- Floor plate for the front half of a low warehouse robot; 600 a year. Datum: middle of the wheel axle, x forward, y left.
- Carries side plates 9.5 thick (inner faces y ±208), cross walls 6.35 thick (rear faces x −50, 43.7, 306) and pivot lugs 9.5 thick centred on (83, ±160.2).
- Two crankshaft bearing blocks stand at y ±104.4, feet from x 62 to 293. They must line up with each other. Each is pushed forward with up to 5 kN, 117 mm above its foot.
- Cover posts stand at (95, ±256) and (408, ±60).
- Keep clear of the wheels (160 across, y 264 to 312) and of castors that swing on a 55 mm radius about (372, ±135).
- A camera at the datum, 64 across, looks down at the floor.
- The cover's inside is 451 ahead and 305 to each side, with rounded corners. On each side a rivet at x 260 reaches in to y ±301, just above the plate.
- Nothing may hang below the underside.
- The rear half's floor plate starts at x −80, and comes about 7 mm nearer as the hinged chassis flexes.

Everything here stands on one flat plate and must be in the right place before welding, so I laser cut it from 6.35 mm S355 with slots for the tabs of walls, webs and lugs. The same cut makes the wheel notches, 57 mm radius castor bays and a 78 mm camera window.

Welding distorts the plate. The bearing blocks therefore get two seats, 247 × 40 and 0.5 deep, milled afterwards. Two dowel holes per block set its position: 8.02 locates and 8.2 only clocks.

The push on a block is 5 kN × 117 mm = 585 N m. Shared over four M6 screws, that puts about 1.3 kN on the rearmost. All screws are countersunk from below so that nothing hangs down. The countersink is 3.4 deep, which leaves 2.4 mm under the seat; a 4 mm plate would leave almost nothing.

The outline stays at least 1.5 mm inside the cover. Cut edges are broken by 0.4 for the hands that lift it.

The model, in CadQuery:

```python
"""Front base. x and y run from the middle of the axle; z = 0 is the plate's underside, 58 below it."""

import math
import cadquery as cq

BODY_L, BODY_W, BODY_CORNER, BODY_BOW = 455, 309, 126, 850  # half length and half width at the rim; corner and end radii
SIDE_POST, END_POST = (95, 256), (408, 60)
BUMPER_RIVET_X = 260
BASE_Z, BASE_T, PLATE_STEEL, BASE_GAP = 22, 6.35, 9.53, 5.5  # BASE_GAP: from the shell's outside to the base's edge
FLOOR = BASE_Z + BASE_T
FRONT_BASE_X = -70
WHEEL_NOTCH = 84
TAB, TAB_PLAY = 30, 0.4
BUSH_T = 1.5
END_PLAY = 0.5
EDGE_BREAK = 0.4  # on cut edges that a hand meets
SHIM_T = 1
THRUST = BUSH_T + END_PLAY  # between two faces that have a bush's flange between them
FRONT_WEB_Y = 208
FRONT_WEB_OUT = FRONT_WEB_Y + PLATE_STEEL
REAR_WEB_Y = FRONT_WEB_OUT + THRUST + SHIM_T
REAR_WEB_OUT = REAR_WEB_Y + PLATE_STEEL
FRONT_WEB_TABS = (-20, 170, 330)
WALL_TABS = (-60, 60)
FRONT_WALLS = (-50, 50 - BASE_T, 306)
CASTOR = (372, 135)
CASTOR_ROOM = 57
PIVOT_X = 83
BELL_Y = 168
LINK_T = 12.7
INNER_Y = BELL_Y - THRUST - LINK_T
LUG_Y = BELL_Y - THRUST - SHIM_T - PLATE_STEEL
CRANK_T = 28
CRANK_BOSS = 3
CRANK_OUT = INNER_Y - THRUST
CHEEK_T, CHEEK_OUT = 31.75, CRANK_OUT - CRANK_T - CRANK_BOSS
CHEEK_MID = CHEEK_OUT - CHEEK_T / 2
DOWEL_HOLES = (8.02, 8.2)
CHEEK_X = (62, 303)
CHEEK_TOE = 10
CHEEK_SCREWS = (72, 132, 162, 196)
CHEEK_DOWELS = (102, 214)
CHEEK_FOOT, CHEEK_SEAT = FLOOR - 0.5, (247, 40, 9)  # both blocks stand in seats that are milled after welding: length, width, corner
FLOOR_WINDOW = 78
SIDES = (1, -1)


def polar(radius, angle):
    return radius * math.cos(math.radians(angle)), radius * math.sin(math.radians(angle))


def corner_centre(length, width, corner, bow):
    return length - bow + math.sqrt((bow - corner) ** 2 - (width - corner) ** 2), width - corner


def bowed_plate(length, width, corner, bow, start, thickness):
    """A plate from x = start to the three arcs that close the front end of a bowed outline."""
    cx, cy = corner_centre(length, width, corner, bow)
    angle = math.degrees(math.atan2(cy, cx - length + bow))
    (mid_x, mid_y), (end_x, end_y) = [(cx + dx, cy + dy) for dx, dy in (polar(corner, a) for a in ((90 + angle) / 2, angle))]
    return (
        cq.Workplane("XY")
        .moveTo(start, -width)
        .lineTo(cx, -width)
        .threePointArc((mid_x, -mid_y), (end_x, -end_y))
        .threePointArc((length, 0), (end_x, end_y))
        .threePointArc((mid_x, mid_y), (cx, width))
        .lineTo(start, width)
        .close()
        .extrude(thickness)
    )


def both_halves(half):
    return [*half, *((x, -y) for x, y in half[::-1])]


SUNK_M6 = dict(diameter=6.6, cskDiameter=13.44, cskAngle=90)  # for ISO 10642

# for the wheels, and the shell's lip beside them
wheel_notches = (
    cq.Workplane("XY")
    .pushPoints([(0, s * BODY_W) for s in SIDES])
    .rect(2 * WHEEL_NOTCH, 2 * (BODY_W - REAR_WEB_OUT - 10))
    .extrude(BASE_T)
    .edges("|Z")
    .fillet(6)
)

web_slots = both_halves(
    [(x, FRONT_WEB_Y + PLATE_STEEL / 2) for x in FRONT_WEB_TABS] + [(PIVOT_X, LUG_Y + PLATE_STEEL / 2)]
)
wall_slots = [(x + BASE_T / 2, y) for x in FRONT_WALLS for y in WALL_TABS]

block_seats = (
    cq.Workplane("XY", origin=(0, 0, BASE_T))
    .pushPoints(both_halves([((sum(CHEEK_X) - CHEEK_TOE) / 2, CHEEK_MID)]))
    .rect(CHEEK_SEAT[0], CHEEK_SEAT[1])
    .extrude(CHEEK_FOOT - FLOOR)
    .edges("|Z")
    .fillet(CHEEK_SEAT[2])
)

CHEEK_FEET = [(x, s * CHEEK_MID) for x in CHEEK_SCREWS for s in SIDES]

base = (
    bowed_plate(
        BODY_L - BASE_GAP, BODY_W - BASE_GAP, BODY_CORNER - BASE_GAP, BODY_BOW - BASE_GAP, FRONT_BASE_X, BASE_T
    )
    .cut(wheel_notches)
    .pushPoints(both_halves([CASTOR]))
    .circle(CASTOR_ROOM)
    .cutThruAll()
    .pushPoints([(BUMPER_RIVET_X, s * (BODY_W - BASE_GAP)) for s in SIDES])  # for the rivets' tails
    .circle(5)
    .cutThruAll()
    .pushPoints(web_slots)
    .rect(TAB + TAB_PLAY, PLATE_STEEL + TAB_PLAY)
    .cutThruAll()
    .pushPoints(wall_slots)
    .rect(BASE_T + TAB_PLAY, TAB + TAB_PLAY)
    .cutThruAll()
    .pushPoints([(0, 0)])
    .circle(FLOOR_WINDOW / 2)  # the floor camera looks through here
    .cutThruAll()
    .faces("|Z")
    .edges()
    .chamfer(EDGE_BREAK)
    .cut(block_seats)
)

base = (
    base.faces("<Z")
    .workplane(origin=(0, 0, 0))
    .pushPoints(both_halves([SIDE_POST, END_POST]) + CHEEK_FEET)
    .cskHole(**SUNK_M6)
)
for x, d in zip(CHEEK_DOWELS, DOWEL_HOLES):
    base = (
        base.faces("<Z")
        .workplane(origin=(0, 0, 0))
        .pushPoints([(x, s * CHEEK_MID) for s in SIDES])
        .cskHole(d, d + 2 * EDGE_BREAK, 90)
    )

result = base
```
